Lower body half of a 3.5 kg drone that lands on gravel at 2 m/s. Datum: nose tip; x sideways, y aft, z up from the upper half's joint (mm).

- Length 803; wings join at x ±205, y 271–727.
- Battery tray, 3 thick, underside z −28: y 106–410, 84 wide, 110 behind y 307. Deck, same level: y 423–654, 110 wide, narrowing to 70.
- Launch-hook plate 42×70×3 at (0, 153), underside −46: 100 N forward.
- Camera-window plate 52×102×3 at (0, 354), underside −46, open below.
- Transmitter plate 52×42×3 at (−96, 340), underside −19; air from below.
- Cross tubes at z 0: Ø13 at y 415, Ø11 at y 565.
- Motor plate 66×62, y 738–744.
- Ribs, 3 thick, x ±196, y 400–578, down to −10.
- Wing tongues 22×3, y 500, underside −6, from x ±168; screws from below at ±182.
- Pitot Ø6 at z −6; static ports Ø5 at (±86, 88, −19).
- Launch hook's M5 stud at (0, 138), up to z −34.
- Nut plates for the wing screws, 25×36×6, at (±182, 500), half in each shell.
- Servo-lead sockets 11×6, 18 long, in the root faces at y 535, z 0.
- Upright aerials: Ø6 at (−88, 275), down to −46; Ø4 at (−88, 495), down to −33; Ø3 at (88, 495), down to −28.
- Under tray and deck: straps 20 wide at y 165 and 250, damper necks and nuts, all within 3 of the plywood.
- Motor Ø42 behind its plate, axis at z 0, on a cross plate 47 square.
- Wear film 84×226×0.5 under the belly at (0, 349), open round the camera well.
- 1,000 yearly.

Solid bead foam of 30 kg/m³, moulded with steam, makes skin, cushion and seats in one piece; 1,000 a year carry the mould. The belly is cut flat at z −68, which leaves up to 40 mm of foam between tray and ground for the landing, except at the wells.

Tray, deck and the small plates drop into recesses 0.3 mm larger all round, so they locate themselves while the glue sets. The hook plate is let in from below: a blow from the ground presses it onto the foam. Its glued face of 42 x 70 mm takes the 100 N in shear at about 0.04 MPa. The camera well ends in a ramp at the rear, which doesn't scoop gravel.

Tubes, ribs and motor plate lie partly in this shell, in grooves open at the joint. Four drafted pegs, 8 mm across and 6 high, line up the upper half. The holes for pitot and static ports run across the mould's pull, so they are drilled afterwards, 0.1 mm over size.

The model, in FreeCAD:

```python
"""Lower shell."""

import math
import FreeCAD as App
import Part
from FreeCAD import Vector

ROOT_X, ROOT_GAP, ROOT_CROWN = 205, 0.2, 700
BODY_ROWS = [  # x, leading edge, trailing edge, crown, belly, half thickness of the trailing edge, pod (1) or wing (0)
    (0, 0, 803, 94, 76, 36, 1.0),
    (25, 5, 802, 91, 75, 33, 1.0),
    (50, 24, 790, 83, 71, 15, 1.0),
    (80, 68, 763, 70, 61, 2.5, 0.85),
    (115, 144, 742, 52, 42, 1.5, 0.45),
    (150, 217, 730, 40, 27, 1.5, 0.1),
    (180, 255, 727, 35, 21, 1.5, 0.0),
    (210, 274, 727, 34, 20, 1.5, 0.0),
]
WING_TOP, WING_BOTTOM = (2.2, 2.95, 2.95, 0.95), (3.3, 2.1, 2.1, 3.1)  # reflexed section
POD_TOP, POD_BOTTOM = (2.4, 2.7, 2.6, 2.7), (3.0, 2.4, 2.5, 2.5)
DRAFT, GLUE = 2, 0.1
PITOT_Z, PITOT_D, BARB_L = -6, 6, 6
STATIC_AT = (86, 88, -19)
STATIC_SWEEP = 26
STATIC_DIP = 21
STATIC_D = 5
STATIC_RUN = 42
LEDGE_Z = 44
LEDGE_T = 10
BAY_FRONT, BELLY_Z, FLOOR_Z, SIDE_Z, SHOULDER_Z, SIDE_ROOF_Z, ROOF_Z = 62, -68, -25, -16, -9, 24, LEDGE_Z - LEDGE_T
BAYS = [  # half outline, floor, roof: the main bay, the radios' side bays and the shoulders
    ([(32, BAY_FRONT), (54, 86), (68, 125), (68, 545), (44, 656), (26, 731)], FLOOR_Z, ROOF_Z),
    ([(60, 112), (86, 140), (125, 250), (125, 515), (104, 550)], SIDE_Z, SIDE_ROOF_Z),
    ([(118, 230), (160, 310), (160, 478)], SHOULDER_Z, 16)]
BUMPER, BUMPER_Y, BUMPER_Z = (56, 16), 97, -2  # a foam block ahead of the battery; it carries the static line's tee
PEGS, PEG_D, PEG_H = [(52, 48), (42, 760)], 8, 6
INLET_Y, INLET_W, INLET_L = 74, 36, 20  # cooling air
TUNNEL = 50  # the motor lies in the tail
JOINERS = [(415, 12, 370), (565, 10, 370)]  # y, outside diameter, half length
SLEEVE_OVER = 1
PLY = 3
THICK_PLY = 6
RIB_OFFSET, RIB_Y0, RIB_Y1, RIB_Z0, RIB_Z1 = 9, 400, 578, -10, 14
TONGUE_Y = 500
TONGUE_W = 22
TONGUE_X0 = 168
TONGUE_PLAY = 0.6
TONGUE_Z = -THICK_PLY / 2 - PLY
NUT_PLATE = (25, 36)
WING_SCREW_X = ROOT_X - RIB_OFFSET - PLY / 2 - NUT_PLATE[0] / 2  # the nut plate butts on the body's root rib
LEAD_Y = 535
LEAD_GROOVE = 4.4
PLUG_W = 11
PLUG_H = 6
PLUG_L = 18
MOUNT_Y = 744
MOUNT_W = 66
MOUNT_H = 62
SEAT_Z = FLOOR_Z - PLY  # tray and deck lie flush in the floor
TRAY = [(42, 106), (42, 294), (55, 307), (55, 410)]
DECK = [(55, 423), (55, 478), (40, 492), (40, 600), (35, 654)]
BATTERY = (65, 168, 40)
STRAPS_Y, STRAP_W, STRAP_T = (165, 250), 20, 1.5
STRAP_X = BATTERY[0] / 2 + STRAP_T / 2
HOOK_Y = 138
HOOK_PLATE = (42, 70)
HOOK_SEAT = -46
HOOK_MID, HOOK_TOP = HOOK_Y + 15, HOOK_SEAT + PLY + 9
HOOK_WELL = [(46, 50, 192), (50, 46, 234)]  # width, front and rear, at its top and at the belly: a ring of 30 lies free in it, and the toe stays above its rim
CAMERAS_Y = (329, 379)
BRACKET_Y = sum(CAMERAS_Y) / 2
WINDOW_Z = -46
WINDOW_PLATE = (52, 102)
CAMERA_WELL = [(42, 308, 400), (54, 302, 432)]  # its rear is a ramp, which doesn't scoop
CAMERA_DAMPERS = [(s * 44, BRACKET_Y + k * 38) for s in (1, -1) for k in (1, -1)]
PILOT_Y = 451
PILOT_DAMPERS = [(s * 47, PILOT_Y + k * 20) for s in (1, -1) for k in (1, -1)]
BOARD_Y = 519
BOARD_HOLES = [(s * 31, k * 33) for s in (1, -1) for k in (1, -1)]
STANDOFFS = [(x, BOARD_Y + y) for x, y in BOARD_HOLES]
WELL_CORNER = 18
VIDEO_AT = (-96, 340)
VIDEO_PLATE = (52, 42)
VIDEO_FINS = 8
VENT = 28
RADIOS = {"video": (40, 26, 10), "telemetry": (44, 26, 11), "receiver": (40, 22, 9)}
AERIAL_X = 88
AERIALS_Y = (275, 495)
AERIALS = {"video": (6, 43, 0), "telemetry": (4, 36, 36), "receiver": (3, 31, 31)}  # diameter, and length below and above the feed
FEEDS = {"video": (-AERIAL_X, AERIALS_Y[0], SIDE_Z + VIDEO_FINS + RADIOS["video"][2] / 2), "telemetry": (-AERIAL_X, AERIALS_Y[1], 3), "receiver": (AERIAL_X, AERIALS_Y[1], 3)}
UPRIGHT_AERIALS = [(FEEDS[name], size) for name, size in AERIALS.items()]


def between(rows, x):
    """The row at x, on smooth curves through the rows that never overshoot them."""
    rates = [[(v - u) / (b[0] - a[0]) for u, v in zip(a, b)] for a, b in zip(rows, rows[1:])]
    slopes = [rates[0], *([2 * p * q / (p + q) if p * q > 0 else 0 for p, q in zip(a, b)] for a, b in zip(rates, rates[1:])), rates[-1]]
    k = max(0, min(sum(r[0] <= x for r in rows) - 1, len(rows) - 2))
    h = rows[k + 1][0] - rows[k][0]
    t = (x - rows[k][0]) / h
    return [(1 + 2 * t) * (1 - t) ** 2 * a + t * (1 - t) ** 2 * h * p + t * t * (3 - 2 * t) * b + t * t * (t - 1) * h * q
            for a, b, p, q in zip(rows[k], rows[k + 1], slopes[k], slopes[k + 1])]


def ordinate(u, shape):
    """Height of a section at the fraction u of its chord; 1 at the crest."""
    a, b, c, d = shape
    return math.sqrt(u) * (1 - u) * (a * (1 - u) ** 3 + 3 * b * u * (1 - u) ** 2 + 3 * c * u * u * (1 - u) + d * u ** 3)


def profile(lead, trail, crown, belly, edge, pod):
    """Points of an aerofoil: from the trailing edge along the belly, round the nose and back over the crown."""
    points = []
    for k in range(-12, 13):
        u = 1 - math.cos(k * math.pi / 24)
        side, high, wing, full = (1, crown, WING_TOP, POD_TOP) if k > 0 else (-1, belly, WING_BOTTOM, POD_BOTTOM)
        z = side * ((high - 0.4 * edge) * ((1 - pod) * ordinate(u, wing) + pod * ordinate(u, full)) + edge * u)
        points.append((lead + u * (trail - lead), z))
    return points


def spline(points):
    curve = Part.BSplineCurve()
    curve.interpolate(Points=points, Parameters=[float(k) for k in range(len(points))])
    return curve.toShape()


def lofted(sections):
    """A smooth solid through (x, profile) sections; the trailing edge is slightly crowned, for draft."""
    wires = []
    for x, flat in sections:
        points = [Vector(x, y, z) for y, z in flat]
        heel = (points[0] + points[-1]) * 0.5 + Vector(0, 0.1 + (points[0] - points[-1]).Length / 24, 0)
        wires.append(Part.Wire([spline(points), spline([points[-1], heel, points[0]])]))
    return Part.makeLoft(wires, True, False, False, 8)


STATIC_PORTS = [App.Placement(Vector(s * STATIC_AT[0], *STATIC_AT[1:]),
                              App.Rotation(Vector(0, 0, 1), -s * STATIC_SWEEP) * App.Rotation(Vector(0, 1, 0), -s * (90 - STATIC_DIP)))
                for s in (1, -1)]  # z into the skin
PITOT = App.Placement(Vector(0, 0, PITOT_Z), App.Rotation(Vector(1, 0, 0), -90))
AIR_HOLES = [(PITOT, PITOT_D + GLUE, BAY_FRONT + 1), *((port, STATIC_D + GLUE, STATIC_RUN - BARB_L) for port in STATIC_PORTS)]  # place, diameter, depth


def body_skin():
    rows = [(-r[0], *r[1:]) for r in BODY_ROWS[:0:-1]] + BODY_ROWS
    xs = [BODY_ROWS[-1][0] * (0.72 * k / 17 + 0.28 * (k / 17) ** 3) for k in range(-17, 18)]
    return lofted([(x, profile(*between(rows, x)[1:])) for x in xs])


def both(half):
    """A symmetric outline from its half, which runs aft."""
    return half + [(-x, y) for x, y in half[::-1]]


def oblong(x, y, w, length):
    return [(x - w / 2, y - length / 2), (x + w / 2, y - length / 2), (x + w / 2, y + length / 2), (x - w / 2, y + length / 2)]


def directions(points):
    return [(Vector(*b) - Vector(*a)).normalize() for a, b in zip(points, points[1:] + points[:1])]


def inset(points, by):
    """An anticlockwise outline, moved inward."""
    ways = directions(points)
    moved = [Vector(*p) + Vector(0, 0, 1).cross(u + v) * (by / (1 + u.dot(v))) for p, u, v in zip(points, ways[-1:] + ways, ways)]
    return [(p.x, p.y) for p in moved]


def ring(points, r, z, by=0):
    """A wire at z along an anticlockwise outline with corners of radius r, moved inward."""
    if not r:
        corners = [Vector(x, y, z) for x, y in inset(points, by)]
        return Part.makePolygon(corners + corners[:1])
    turns = [math.degrees(math.atan2(u.y, u.x)) - 90 for u in directions(points)]
    arcs = [Part.makeCircle(r - by, Vector(x, y, z), Vector(0, 0, 1), a, b)
            for (x, y), a, b in zip(inset(points, r), turns[-1:] + turns, turns)]
    edges = []
    for arc, following in zip(arcs, arcs[1:] + arcs[:1]):
        edges += [arc, Part.makeLine(arc.Vertexes[-1].Point, following.Vertexes[0].Point)]
    return Part.Wire(edges)


def pocket(points, r, z0, z1, lean=DRAFT):
    """A drafted prism with round corners, of the given outline at z0; it narrows toward z1, or widens if lean is negative."""
    by = abs(z1 - z0) * math.tan(math.radians(lean))
    return Part.makeLoft([ring(points, r, z0), ring(points, r, z1, by)], True, True)


def well(sizes, top, r):
    """A recess in the belly; sizes: its width, front and rear at its top, and just under the belly."""
    return Part.makeLoft([ring(oblong(0, (front + rear) / 2, w, rear - front), r, z)
                          for (w, front, rear), z in zip(sizes, (top, BELLY_Z - 1))], True, True)


def peg(x, y, d, z0, z1, lean=DRAFT):
    """A drafted round pin, d across at z0."""
    h = abs(z1 - z0)
    return Part.makeCone(d / 2, d / 2 - h * math.tan(math.radians(lean)), h, Vector(x, y, z0), Vector(0, 0, z1 - z0))


def pegs(x, *sizes):
    return [peg(x, *sizes), peg(-x, *sizes)]


def rod(a, b, d):
    a, b = Vector(*a), Vector(*b)
    return Part.makeCylinder(d / 2, (b - a).Length, a, b - a)


def root_trim(side):
    """What lies beyond a root face, which is crowned for draft; side 1 is outboard of it."""
    x = ROOT_X - side * ROOT_GAP
    sag = 60 ** 2 / (2 * ROOT_CROWN)
    low, high = Vector(x - side * sag, 200, -60), Vector(x - side * sag, 200, 60)
    arc = Part.Arc(low, Vector(x, 200, 0), high).toShape()
    rest = Part.makePolygon([high, Vector(x + side * 30, 200, 60), Vector(x + side * 30, 200, -60), low])
    return Part.Face(Part.Wire([arc, *rest.Edges])).extrude(Vector(0, 600, 0))


def paired(solids):
    return [*solids, *(s.mirror(Vector(0, 0, 0), Vector(1, 0, 0)) for s in solids)]


def body_blank():
    return body_skin().cut(paired([root_trim(1)]))


def bays(up):
    """The room for the equipment in the upper shell (up = 1) or the lower (up = -1)."""
    return [pocket(both(outline), 10, 0, roof if up > 0 else floor) for outline, floor, roof in BAYS]


def rib_slot(x, thick, up):
    return pocket(oblong(x, (RIB_Y0 + RIB_Y1) / 2, thick + 0.5, RIB_Y1 - RIB_Y0 + 1), 0, 0, (RIB_Z1 if up > 0 else RIB_Z0) + up * GLUE, 0.5)


def plug_notch(up):
    return pocket(oblong(ROOT_X, LEAD_Y, 2 * PLUG_L + 2, PLUG_W + 0.4), 0, 0, up * PLUG_H / 2)


def shell_seats(up):
    """Grooves and slots that lie half in the upper shell and half in the lower."""
    return [pocket(oblong(0, MOUNT_Y + 30, TUNNEL + 2, 100), 0, 0, up * TUNNEL / 2),
            pocket(oblong(0, MOUNT_Y - THICK_PLY / 2, MOUNT_W + 1.2, THICK_PLY + 0.7), 0, 0, up * (MOUNT_H / 2 + GLUE), 0.5),
            *(rod((-ROOT_X - 5, y, 0), (ROOT_X + 5, y, 0), d + SLEEVE_OVER + GLUE) for y, d, _ in JOINERS),
            *paired([plug_notch(up), rib_slot(ROOT_X - RIB_OFFSET, PLY, up), rod((100, LEAD_Y, 0), (ROOT_X, LEAD_Y, 0), LEAD_GROOVE + 1),
                     pocket(oblong(WING_SCREW_X, TONGUE_Y, NUT_PLATE[0] + 0.5, NUT_PLATE[1] + 0.5), 0, 0, up * (THICK_PLY / 2 + GLUE))])]


def tongue_channel(x0, x1, w, play):
    return pocket(oblong((x0 + x1) / 2, TONGUE_Y, x1 - x0, w + 1), 0, 0, TONGUE_Z - play)


def seat(outline, z):
    """A recess that locates a plywood plate, whose underside is at z."""
    return pocket(inset(outline, -0.3), 0, z, z + PLY + 1, -DRAFT)


def lower_seats():
    """The bay, the plates' seats, room under them for straps, dampers and nuts, and the aerials' sockets."""
    return [*bays(-1), *shell_seats(-1), *paired([tongue_channel(TONGUE_X0 - 3, ROOT_X + 5, TONGUE_W, TONGUE_PLAY)]),
            seat(both(TRAY), SEAT_Z), seat(both(DECK), SEAT_Z), seat(oblong(*VIDEO_AT, *VIDEO_PLATE), SIDE_Z - PLY),
            pocket(inset(oblong(0, BRACKET_Y, *WINDOW_PLATE), -0.3), 3, WINDOW_Z, FLOOR_Z, -1),
            *(pocket(oblong(0, y, 2 * STRAP_X + 8, STRAP_W + 4), 2, SEAT_Z + 1, SEAT_Z - STRAP_T - 1) for y in STRAPS_Y),
            *(peg(x, y, 13, SEAT_Z + 1, SEAT_Z - 5) for x, y in CAMERA_DAMPERS + PILOT_DAMPERS + STANDOFFS),
            *(peg(x, y, d + GLUE, z - below, SIDE_Z + 1, -0.5) for (x, y, z), (d, below, _) in UPRIGHT_AERIALS)]


def lower_windows():
    return [pocket(oblong(0, INLET_Y, INLET_W, INLET_L), 6, FLOOR_Z + 1, BELLY_Z, -DRAFT),
            well(CAMERA_WELL, WINDOW_Z + 1, WELL_CORNER), well(HOOK_WELL, HOOK_SEAT, 5),
            pocket(inset(oblong(0, HOOK_MID, *HOOK_PLATE), -0.3), 5, HOOK_SEAT + PLY, HOOK_SEAT - 1, -DRAFT), peg(0, HOOK_Y, 13, HOOK_SEAT, HOOK_TOP + 1),
            pocket(oblong(*VIDEO_AT, VENT, VENT), 3, SIDE_Z - 1, BELLY_Z, -DRAFT),
            *paired([pocket(oblong(WING_SCREW_X, TONGUE_Y, 12, 12), 4, TONGUE_Z, -26, -DRAFT)])]


def lower_moulding():
    shell = body_blank().common(Part.makeBox(600, 1000, -BELLY_Z, Vector(-300, -100, BELLY_Z)))
    shell = shell.cut(lower_seats())
    shell = shell.cut(lower_windows())
    bumper = pocket(oblong(0, BUMPER_Y, *BUMPER), 3, FLOOR_Z, BUMPER_Z)
    pins = [pin for x, y in PEGS for pin in pegs(x, y, PEG_D, 0, PEG_H)]
    return shell.fuse([bumper, *pins]).removeSplitter()


def make_lower_shell():
    return lower_moulding().cut([drilled(d, depth).transformed(place.toMatrix()) for place, d, depth in AIR_HOLES])


def drilled(d, depth):
    """A drilled hole with its point, along z from 0."""
    bore = Part.makeCylinder(d / 2, depth + 1, Vector(0, 0, -1))
    point = Part.makeCone(d / 2, 0, d / 2 * math.tan(math.radians(31)), Vector(0, 0, depth))
    return bore.fuse(point)


result = make_lower_shell()
Part.show(result)
```
